A mower's snow blade swings on two pivots, and in each an 8 mm thick chassis bar with a 16.4 mm hole must turn freely on something fixed to the blade's 6 mm arm by an M10 bolt. Taking the bar's middle as datum, the arm's face lies 6 mm inboard, and both sides of the bar need 2 mm of play for paint and welding errors. Each pivot carries about 2,000 N across its axis when the blade pushes snow, moves through 30° a few hundred times a day in slush and salt, and has to keep the arm from slipping off the bar; 800 are needed a year.

If the bolt squeezed the bar itself, the blade would jam or the nut would have to stay loose. A bush longer than the bar solves this: the bolt clamps bush and arm hard together, and the bar turns on the outside.

Its body is 12 mm long, the bar's 8 mm plus 2 mm of play on each side. At 16 mm diameter it runs loosely in the 16.4 mm hole, which suits slow movement and dirt. The pressure is 2,000 / (16 × 8) = 16 MPa, low for steel on steel.

A 28 mm flange, 3 mm thick, stands on the outboard side. It overlaps the hole by almost 6 mm all round, so the bar is held between flange and arm.

The bore is 10.2 mm for the M10 bolt. The bush is turned from C45 bar in one chucking and parted off, then zinc plated. It can be changed by undoing one bolt.

CAD program (FreeCAD, mm):

```python
"""Blade bush. z = 0 is the flange's inner face, 6 mm outboard of the bar's middle; +Z points outboard."""

import FreeCAD as App
import Part
from FreeCAD import Vector

WELD_PLAY = 2  # at each face where one weldment enters another
BEARER_T = 8
LINK_D = 16
LINK_FLANGE = (28, 3)
BLADE_BUSH = (BEARER_T + 2 * WELD_PLAY, 10.2)


def rims(part, z):
    """The circular edges of a turned piece at that height, smallest first."""
    edges = [e for e in part.Edges if isinstance(e.Curve, Part.Circle) and abs(e.CenterOfMass.z - z) < 0.01]
    return sorted(edges, key=lambda e: e.Curve.Radius)


def link_bush(length, bore):
    flange = Part.makeCylinder(LINK_FLANGE[0] / 2, LINK_FLANGE[1])
    barrel = Part.makeCylinder(LINK_D / 2, length, Vector(0, 0, -length))
    hole = Part.makeCylinder(bore / 2, length + LINK_FLANGE[1] + 2, Vector(0, 0, -length - 1))
    bush = flange.fuse(barrel).removeSplitter().cut(hole)
    return bush.makeChamfer(0.3, [rims(bush, z)[-1] for z in (-length, LINK_FLANGE[1])])


result = link_bush(*BLADE_BUSH)
Part.show(result)
```
